This shaft carries a track's driving sprocket between two case plates and takes its torque from a chain wheel outside them. Distances run along the axis from the inner end of the inner bearing.

- Bearings 6007 (35 × 62 × 14): 0 to 14 and 122 to 136.
- Hub stack of a sprocket between two drums, pinned together: 38 to 122, bore 35.06, with a keyway for a 10 × 8 × 80 key.
- Chain wheel: 136 to 160, hexagon bore 30.06 across flats. A washer and an M10 screw at the outer end clamp chain wheel, bearing and hub stack together.
- Torque: 120 N m steady, 300 N m peak, at up to 150 rpm, both ways.
- Chain pull at peak 6.9 kN, in a plane at 154; the track pulls at 80.
- Wet grit outside the sealed bearings.
- Needed: 200 a year.

The inner bearing goes on from the inner end and the rest from the outer end, so one shoulder is enough: 42 mm across, from 14 to 38. The inner bearing stops against one side and the hub stack against the other.

I turn it from 42CrMo4 bar as sold, at about 30 HRC, which spares a heat treatment and its distortion. The bearing seats are ground to 35.012 mm for a light press. The keyseat is 5 mm deep and leaves 30 mm of steel, so 300 N m gives 57 MPa. Because the hubs are pinned together, the whole key shares the torque.

The outer end is milled to a 30 mm hexagon. It carries shock in both directions and lets the chain wheel come off without a puller. The chain pulls 19 mm beyond its root, which bends it to about 47 MPa. The shaft ends at 158.5, 1.5 mm inside the chain wheel's face, so the M10 screw clamps the stack and not the shaft.

The model, in build123d:

```python
"""Sprocket shaft. z runs outward from the robot's middle plane: the inner end of the inner bearing is at z = 232."""

import functools
from build123d import *

PITCH = {3: 0.5, 4: 0.7, 5: 0.8, 6: 1, 8: 1.25, 10: 1.5, 12: 1.75, 16: 2}
B6007 = (35, 62, 14)
KEY_W = 10
KEY_SEAT = 5
HULL_Y = 226
TRACK_Y = 312
SPROCKET_T = 20
DRUM_W = 32
CASE_T = 20
CASE_OUTER_Y = 354
SHAFT_D = 35
SHOULDER_D = 42
CHAIN_HUB_Y = CASE_OUTER_Y + B6007[2]
SHAFT_END_Y = 392
SHAFT_FLATS = 30
SHAFT_SEAT = SHAFT_D + 0.012
DRUM_Y = TRACK_Y - SPROCKET_T / 2 - DRUM_W


def outline(*corners):
    """A polygon through corners (x, y) or (x, y, corner radius)."""
    turn = sum(a[0] * b[1] - b[0] * a[1] for a, b in zip(corners, corners[1:] + corners[:1]))
    with BuildSketch() as sketch:
        Polygon(*[c[:2] for c in corners[::1 if turn > 0 else -1]], align=None)
        for x, y, radius in (c for c in corners if len(c) == 3):
            fillet(sketch.vertices().sort_by_distance((x, y, 0))[0], radius)
    return sketch.sketch


def half_section(*corners):
    """Half the section of a round piece about Z, through corners (diameter, z) or (diameter, z, chamfer)."""
    spots, points = [Vector(c[0] / 2, c[1]) for c in corners], []
    for k, (corner, here) in enumerate(zip(corners, spots)):
        if len(corner) == 3:
            points += [here + (spots[n % len(spots)] - here).normalized() * corner[2] for n in (k - 1, k + 1)]
        else:
            points.append(here)
    return Plane.XZ * outline(*[(p.X, p.Y) for p in points])


@functools.cache
def tap_room(size, depth):
    core, floor = size - PITCH[size], -depth - 3 * PITCH[size]
    with BuildPart() as part:
        revolve(half_section((0, 0), (size, 0), (size, -depth), (core, -depth), (core, floor), (0, floor - 0.3 * core)))
    return part.part


def tapped(size, depth, places):
    """Drills and taps a blind hole into the part at each place, against the place's z."""
    room = tap_room(size, depth)
    with Locations(*places):
        add(room, mode=Mode.SUBTRACT)


def keyseat(width, floor, z0, z1, angle=0):
    """Cuts a round-ended seat from z0 to z1 into the shaft that is being built, at an angle from its +x side."""
    with BuildSketch(Plane.YZ.rotated((0, 0, angle)).offset(floor)) as seat:
        with Locations((0, (z0 + z1) / 2)):
            SlotOverall(z1 - z0, width, rotation=90)
    extrude(seat.sketch, width, mode=Mode.SUBTRACT)


def hexagon_end(flats, z0, z1):
    """Cuts six flats between z0 and z1 on the round piece that is being built."""
    with BuildSketch(Plane.XY.offset(z0)) as waste:
        Circle(flats)
        RegularPolygon(flats / 2, 6, major_radius=False, mode=Mode.SUBTRACT)
    extrude(waste.sketch, z1 - z0, mode=Mode.SUBTRACT)


KEY_FLOOR = SHAFT_D / 2 - KEY_SEAT
SPROCKET_KEY_L = 80
HEXAGON_Y, SHAFT_TIP_Y = CHAIN_HUB_Y - 1, SHAFT_END_Y - 1.5  # both stop short, so that the end screw clamps the stack
SHAFT_TIP = [(SHAFT_SEAT, HEXAGON_Y - 1), (SHAFT_D - 1, HEXAGON_Y), (SHAFT_D - 1, SHAFT_TIP_Y, 2), (0, SHAFT_TIP_Y)]


@functools.cache
def make_sprocket_shaft():
    seat, inner = SHAFT_SEAT, HULL_Y + CASE_T
    with BuildPart() as part:
        revolve(half_section((0, inner - B6007[2]), (seat, inner - B6007[2], 1), (seat, inner), (SHOULDER_D, inner, 0.5),
                             (SHOULDER_D, DRUM_Y, 0.5), (seat, DRUM_Y), *SHAFT_TIP))
        keyseat(KEY_W, KEY_FLOOR, TRACK_Y - SPROCKET_KEY_L / 2, TRACK_Y + SPROCKET_KEY_L / 2)
        hexagon_end(SHAFT_FLATS, HEXAGON_Y, SHAFT_TIP_Y)
        tapped(10, 22, [Pos(0, 0, SHAFT_TIP_Y)])
    return part.part


result = make_sprocket_shaft()
```
